Close the back of a tiny tilting camera housing. The datum is its tilt axis, with distances taken backward from it.

- The housing is a cylinder 23 mm across and 22 mm long round the tilt axis, cut off flat at 7.2 mm.
- The cut face has a 14.4 mm square pocket in its middle. In it is the camera module, its back at 5.2 mm.
- A foam pad, 12 x 12 mm and 1.5 mm thick, lies on the module. It should be squeezed by a third, so that the module cannot rattle.
- Two holes for 1.7 mm tapping screws are in the cut face, 9.1 mm along the axis and 3.8 mm across it, at opposite corners: upper left and lower right, seen from behind.
- The whole turns inside a yoke whose back is 13 mm from the axis.
- It flies outdoors, and weight on a small motor counts. One per aircraft, 100 a year.

The yoke leaves little room behind, so the cap simply completes the housing's cylinder and ends early. It is a slice of the same 23 mm round, from 7.2 to 9.5 mm behind the axis. The 2.3 mm of thickness carries the screw heads, whose outer edges then turn at about 12 mm, inside the yoke's 13.

On its inner face is a pad 13.7 mm square and 1 mm high. It drops into the pocket with 0.35 mm clear a side and so locates the cap. It also ends 1 mm from the module, which squeezes the 1.5 mm foam by the third asked for.

Two 1.9 mm holes let the screws pass freely and pull the cap onto the cut face. They lie outside the raised square.

Sintered PA12 suits so small and light a piece at this number. The ends of the round are chamfered by 0.6 mm.

The model, in build123d:

```python
"""Camera cap."""

from build123d import *

SIDES = (-1, 1)
SHELL_R, SHELL_WIDTH = 11.5, 22
MODULE = 14
SHELL_BACK, CAP_T, CAP_SCREW = 7.2, 2.3, (9.1, 3.8)
UP = (Align.CENTER, Align.CENTER, Align.MIN)
CAP_SCREWS = [(s * CAP_SCREW[0], s * CAP_SCREW[1]) for s in SIDES]

with BuildPart() as cap:
    Cylinder(SHELL_R, SHELL_WIDTH, rotation=(0, 90, 0))
    chamfer(cap.edges().filter_by(GeomType.CIRCLE), 0.6)
    with Locations((0, SHELL_BACK + CAP_T / 2, 0)):
        Box(SHELL_WIDTH, CAP_T, 2 * SHELL_R, mode=Mode.INTERSECT)
    with Locations(Plane.XZ.offset(-SHELL_BACK)):
        Box(MODULE - 0.3, MODULE - 0.3, 1, align=UP)  # locates the cap and presses the pad on the module
        with Locations(*CAP_SCREWS):
            Hole(1.9 / 2, CAP_T)

result = cap.part
```
